This is the fixed part of a valve that links a syringe to one of five lines. Datum: valve axis on the mounting plate's front face; distances forward, in mm.

- Plate: 19.4 mm hole on the axis, M3 threads 13 mm left and right, 3 mm dowels standing out 4 mm, 13 mm above and below.
- A disc 14.9 mm across turns against this part at 11 mm. Its 11 mm land is pressed on with 80 N, and its groove links the axis to a radius of 3.5 mm.
- A gland closes the back: M16 x 1, bearing on a rim at -4 and reaching to 2.
- The syringe hangs below, on an axis at 21.5; its mouth is 16 mm under the valve's axis.
- Lines leave at 90°, 30°, -30°, -150° and 150°, counted from the right upwards as seen from the front. Covers stand out to 5.5 mm, and the fittings are 8 mm across.
- All six connections: 1/4-28, thread 5.5 deep, flat seat at 7.
- Dilute acids and alkalis at 3 bar; no metal.
- 800 a year.

PPSU withstands dilute acids and alkalis and can be machined to a smooth sealing face. The body is turned, 32 mm across, with thread, chamber and sealing face cut in one chucking so that they are square to each other. The ports follow on the mill, which gives them flat floors.

The syringe's passage comes out in the middle of the sealing face, and the other five on a circle of 7 mm round it. The disc's groove then links any of them with no other cavity. The contact pressure is 80 / 95 = 0.84 MPa, nearly three times the liquid's.

The five line ports lie at 13.5 mm, so their fittings clear the covers by 4 mm. The syringe's port lies 8 mm further forward, and its passage crosses ahead of theirs. All passages are 1.2 mm wide, to hold little liquid.

Between port floors and chamber 1.5 mm of wall remain. A 2 mm weep hole low on the side lets a leak show before it reaches the plate.

CAD program (FreeCAD, mm):

```python
"""Valve body. Its origin is the brief's datum, with x to the right, y up and z forward; so UP here means forward."""

import math
import FreeCAD as App
import Part
from FreeCAD import Vector

UP, RIGHT = Vector(0, 0, 1), Vector(1, 0, 0)
SIDES = (-1, 1)
CORE = {3: 2.5, 4: 3.3, 5: 4.2, 6: 5, 8: 6.8, 16: 15, 4.83: 4.1, 6.35: 5.5}  # tap drills
CLEAR = {3: 3.4, 4: 4.5, 5: 5.5}
UNF_1_4_28 = 6.35
PORT_THREAD, PORT_FLOOR = 5.5, 7  # depths of a flat-bottom port for 1/4-28 or 10-32 fittings
FIT = 0.03  # the dowels' seats are reamed so much over size, so that the body slides onto them
FACE_Y = 277.5
VALVE_D = 32
VALVE_FRONT = 249
PORT_Y = 264
SYRINGE_Y = 256
VALVE_SCREW_X = 13
STATOR_Z, PASSAGE, PASSAGE_R, WEEP = 11, 1.2, 3.5, (-60, 7)  # the flat face in the body, and the circle of its five outer holes
VALVE_SPIGOT = (19, 4)
GLAND_THREAD = 16
GLAND_Z = (-7.5, 2)
VALVE_DOWELS, VALVE_DOWEL_SEAT = [(0, s * VALVE_SCREW_X) for s in SIDES], 4.5  # they clock the valve, and the syringe with it
PORTS = {"A": 90, "B": 30, "C": -30, "E": -150, "F": 150}  # degrees from +x towards +y; D points down to the syringe


def facing(point, way):
    """A place whose own z points that way."""
    return App.Placement(point, App.Rotation(RIGHT, Vector(), way, "ZXY"))


def pair(middle, dx, dy):
    return [(middle[0] + s * dx / 2, middle[1] + s * dy / 2) for s in SIDES]


def on_level(points, z):
    return [Vector(x, y, z) for x, y in points]


def sin(degrees):
    return math.sin(math.radians(degrees))


def cos(degrees):
    return math.cos(math.radians(degrees))


def holes(points, way, d, depth):
    tools = []
    for p in points:
        tool = Part.makeCylinder(d / 2, depth)
        tool.Placement = facing(p, way)
        tools.append(tool)
    return tools


def flat_port(mouth, way, size, passage, depth):
    """The nose of a fitting, plug or syringe seals on its floor."""
    tools = []
    for d, deep in ((size, PORT_THREAD), (CORE[size], PORT_FLOOR), (passage, depth)):
        tools += holes([mouth], way, d, deep)
    return tools


def lead_in(points, way, d, size=0.4):
    """A chamfer at the mouth of each hole."""
    tools = []
    for p in points:
        tool = Part.makeCone(d / 2 + size, d / 2, size)
        tool.Placement = facing(p, way)
        tools.append(tool)
    return tools


def bored(points, way, d, depth):
    """A reamed seat with a lead-in at its mouth."""
    return holes(points, way, d, depth) + lead_in(points, way, d)


def turned(points):
    """A body of revolution about z through points (diameter, z)."""
    section = [Vector(d / 2, 0, z) for d, z in points]
    face = Part.Face(Part.makePolygon(section + section[:1]))
    return face.revolve(Vector(0, 0, 0), UP, 360)


def port_way(port):
    """The way out of a valve port, in the frame of the valve's own pieces, whose z points forward."""
    return Vector(cos(PORTS.get(port, -90)), sin(PORTS.get(port, -90)), 0)


def port_mouth(port):
    return port_way(port) * (VALVE_D / 2) + UP * (FACE_Y - (SYRINGE_Y if port == "D" else PORT_Y))


def stator_hole(port):
    """Where a port's passage comes out of the flat face: the syringe's in the middle, the others round it."""
    return port_way(port) * (0 if port == "D" else PASSAGE_R) + UP * STATOR_Z


def passage_depths(port):
    """Of its two legs: from the port's mouth, and from the flat face."""
    run = port_mouth(port) - stator_hole(port)
    return [round(run.dot(way) + PASSAGE / 2, 1) for way in (port_way(port), UP)]


def weep_hole():
    way = Vector(cos(WEEP[0]), sin(WEEP[0]), 0)
    return way * (VALVE_D / 2) + UP * WEEP[1], way * -1


front, r, (spigot, deep), chamber = FACE_Y - VALVE_FRONT, VALVE_D / 2, VALVE_SPIGOT, CORE[GLAND_THREAD]
body = turned([(0, STATOR_Z), (chamber, STATOR_Z), (chamber, GLAND_Z[1] + 1), (GLAND_THREAD, GLAND_Z[1] + 1), (GLAND_THREAD, -deep), (spigot - 0.8, -deep), (spigot, 0.4 - deep),
               (spigot, 0), (VALVE_D - 0.6, 0), (VALVE_D, 0.3), (VALVE_D, front - 1), (VALVE_D - 2, front), (0, front)])
cuts = holes(on_level(pair((0, 0), 2 * VALVE_SCREW_X, 0), 0), UP, CLEAR[3], front)
cuts += bored(on_level(VALVE_DOWELS, 0), UP, 3 + FIT, VALVE_DOWEL_SEAT)
cuts += holes(on_level(VALVE_DOWELS, 0), UP, 2.8, VALVE_DOWEL_SEAT + 0.6)
for port in "ABCDEF":  # 1/4-28 flat-bottom ports
    inward, along = passage_depths(port)
    cuts += flat_port(port_mouth(port), port_way(port) * -1, UNF_1_4_28, PASSAGE, inward)
    cuts += holes([stator_hole(port)], UP, PASSAGE, along)
mouth, way = weep_hole()  # what passes a worn disc drips out before the mounting plate
cuts += holes([mouth], way, 2, r - 6)
for tool in cuts:
    body = body.cut(tool)

result = body.removeSplitter()
Part.show(result)
```
